- Closes the open top of a crimping press and keeps its two uprights from spreading. A gloved hand sets it on crosswise and locks it with a quarter turn.
- Datum: the uprights' tops, on the press axis.
- Uprights: 148 mm across their round outsides, each 84 mm wide, with a 2 mm chamfer on the outer top edge. Sloping shoulders inside them, starting 14 and 33 mm down, take the crimping force from a separate die holder. They push each upright outward with about 75 kN at 700 bar (estimate, to be tested). No permanent set at 875 bar.
- Die holder: turns with the cap. Its tongue is 65 mm wide and 9.5 mm high and, when locked, runs at right angles to the line through the uprights. Its 3 mm root radius is centred 1.5 mm up, and its upper long edges are chamfered 2 mm.
- Handle on top, 143 × 30 mm, with a 6 mm thick trigger. The trigger swings between 50 and 81 mm from the axis and reaches 5 mm below the datum.
- Outdoors, rain and mud; 400 a year.

The cap works as a clamp across the uprights, so it is a bar as wide as they are, 84 mm, with a skirt hanging down at each end. The skirts are 25 mm deep, which takes them past the upper shoulders, and 10.8 mm thick. They are bored to 148.4 mm: 0.2 mm a side lets the cap turn and still stops the uprights early.

It is milled from 42CrMo4 flat bar and hardened to 45 HRC, which yields at about 1,300 MPa. I estimate a peak of 810 MPa at 700 bar, so about 1,010 at proof; this is still to be tested.

The 27 mm plate keeps 17.5 mm above the tongue's groove. The groove's edges are chamfered 1 mm, because the tongue's root radius would otherwise foul them by 0.25 mm.

The trigger swings out past the skirt's inner face, so its 6.4 mm slot runs 6 mm down into the skirt and leaves 1.8 mm outside. Four M6 screws hold the die holder and two threads take the handle, all worked from above.

The part in OpenSCAD (millimetres):

```openscad
// Cap.

$fn = 96;

EDGE = 0.5;
CHAMFER = 1;
YOKE_D = 148;
UPRIGHT_W = 84;
TONGUE_W = 65;
TONGUE_H = 9.5;
TONGUE_PLAY = 0.15;
CAP_D = 170;
CAP_T = 27;
SKIRT_H = 25;
SKIRT_D = YOKE_D + 0.4;
CAP_R = 2;
HOLDER_SCREWS = [[-12, -30], [12, -30], [12, 30], [-12, 30]];  // near the middle, where cap and holder don't pry apart under load
M6_SINK = 6.5;
CAP_SLOT_X = [50, 80];  // the trigger's tail swings in it
CAP_SLOT_DEPTH = 33;
GRIP_SCREWS = [[-20, 0], [20, 0]];
FORK_W = 6.4;

// M6 screws
M6 = 6;
PITCH = 1;
CORE = 5;
CLEAR = 6.6;
COUNTERBORE = 11;
TAPPED = 11.5;
DRILLED = TAPPED + 2 * PITCH;

FINE = 360;  // facets of the large radii
eps = 0.01;

// The length of a drill's point.
function point(d, angle = 140) = d / 2 / tan(angle / 2);

module tapped(d, depth, core, drilled, angle = 140) {
    rotate_extrude()
        polygon([
            [0, eps], [d / 2, eps], [d / 2, -depth], [core / 2, -depth],
            [core / 2, -drilled], [0, -drilled - point(core, angle)]
        ]);
}

module counterbore_hole() {
    translate([0, 0, -CAP_T - eps])
        cylinder(d = CLEAR, h = CAP_T + 2 * eps);
    translate([0, 0, -M6_SINK])
        cylinder(d = COUNTERBORE, h = M6_SINK + eps);
}

// Half the cap's section, with its outer edges chamfered.
module half_section(r) {
    polygon([
        [0, -SKIRT_H], [r - EDGE, -SKIRT_H], [r, -SKIRT_H + EDGE],
        [r, CAP_T - EDGE], [r - EDGE, CAP_T], [0, CAP_T]
    ]);
}

module body() {
    intersection() {
        rotate_extrude($fn = FINE)
            half_section(CAP_D / 2);
        rotate([90, 0, 90])
            linear_extrude(height = CAP_D + 2, center = true)
                hull() {
                    half_section(UPRIGHT_W / 2);
                    mirror([1, 0]) half_section(UPRIGHT_W / 2);
                }
    }
}

// the skirts keep the uprights from spreading
module room() {
    r = SKIRT_D / 2;
    rotate_extrude($fn = FINE)
        polygon(concat(
            [[0, -SKIRT_H - eps], [r, -SKIRT_H - eps]],
            [for (i = [0:24]) let (a = i * 90 / 24)
                [r - CAP_R + CAP_R * cos(a), -CAP_R + CAP_R * sin(a)]],
            [[0, 0]]
        ));
}

// groove for the holder's tongue
module groove() {
    w = TONGUE_W + 2 * TONGUE_PLAY;
    rotate([90, 0, 0])
        linear_extrude(height = 2 * UPRIGHT_W, center = true) {
            offset(r = CAP_R)
                square([w - 2 * CAP_R, 2 * TONGUE_H - 2 * CAP_R], center = true);
            for (x = [-w / 2, w / 2])  // its edges clear the tongue's root
                translate([x, 0]) circle(CHAMFER, $fn = 4);
        }
}

module slot() {
    translate([0, 0, CAP_T - CAP_SLOT_DEPTH])
        linear_extrude(height = CAP_SLOT_DEPTH + eps)
            hull()
                for (x = CAP_SLOT_X)
                    translate([x, 0]) circle(d = FORK_W);
}

difference() {
    body();
    room();
    groove();
    for (p = HOLDER_SCREWS)
        translate([p[0], p[1], CAP_T]) counterbore_hole();
    for (p = GRIP_SCREWS)
        translate([p[0], p[1], CAP_T]) tapped(M6, TAPPED, CORE, DRILLED);
    slot();
}
```
